A spring-loaded slide in a pool cleaner follows a slow cam through this roller. Positions are along its axis, from the cam's inner face, outward positive.
- The cam's rim runs from 0 to 7 mm. On its lobes it stands 6 mm from the roller's axis.
- The roller turns on a plastic post 7 mm in diameter, with a shoulder at +6.9 mm.
- From 0 inward the post is slit into two springy prongs. Their barbs stand at -7.2 mm, and the roller is pushed on over them.
- Load up to 85 N from the cam; the prongs must not carry it.
- The cam turns at about 0.5 rpm, with five notches 4.4 mm deep.
- Under water, ungreased.
- One per machine: 40,000 a year.

The cam's force should reach the post where it is whole. The tread, 12 mm across and 6.7 mm wide, therefore lies opposite the cam's rim. On the post beneath it the pressure is 85 N / (7 × 6.7 mm²) = 1.8 MPa, which acetal stands easily at this speed.

The barbs are 7.2 mm further in. Instead of a separate spacer, the roller itself runs on to them as a neck, which makes it 13.7 mm long with 0.4 mm of end play. The neck tapers from 12 to 10.8 mm.

The bore is 7.2 mm, for 0.2 mm of play on the post, and is chamfered at the end that meets the shoulder. The mould parts between tread and neck. The gate is on the neck's end face, away from the tread.

CAD program (FreeCAD, mm):

```python
"""Cam roller, about the X axis. The cam's inner face, the brief's zero, is at x = CAM_X; outward is +X."""

import FreeCAD as App
import Part
from FreeCAD import Vector

CAM_X = 98
CAM_W = 7
PLAY = 0.1  # radial play of the roller on its post
CAM_ROLLER_R = 6
POST_R = 3.5


def revolved(profile):
    """A profile of (radius, place along the axis) turned about X."""
    points = [Vector(t, 0, r) for r, t in profile]
    face = Part.Face(Part.makePolygon(points + points[:1]))
    return face.revolve(Vector(0, 0, 0), Vector(1, 0, 0), 360)


ROLLER_NECK = 7  # roller and post run on past the cam, so that the post's prongs lie outside the load
ROLLER_IN, ROLLER_OUT = CAM_X - ROLLER_NECK, CAM_X + CAM_W - 0.3

r = POST_R + PLAY
roller = revolved([(r, ROLLER_IN), (CAM_ROLLER_R - 0.6, ROLLER_IN), (CAM_ROLLER_R, CAM_X), (CAM_ROLLER_R, ROLLER_OUT), (r + 0.4, ROLLER_OUT),
                   (r, ROLLER_OUT - 0.7)])

result = roller
Part.show(result)
```
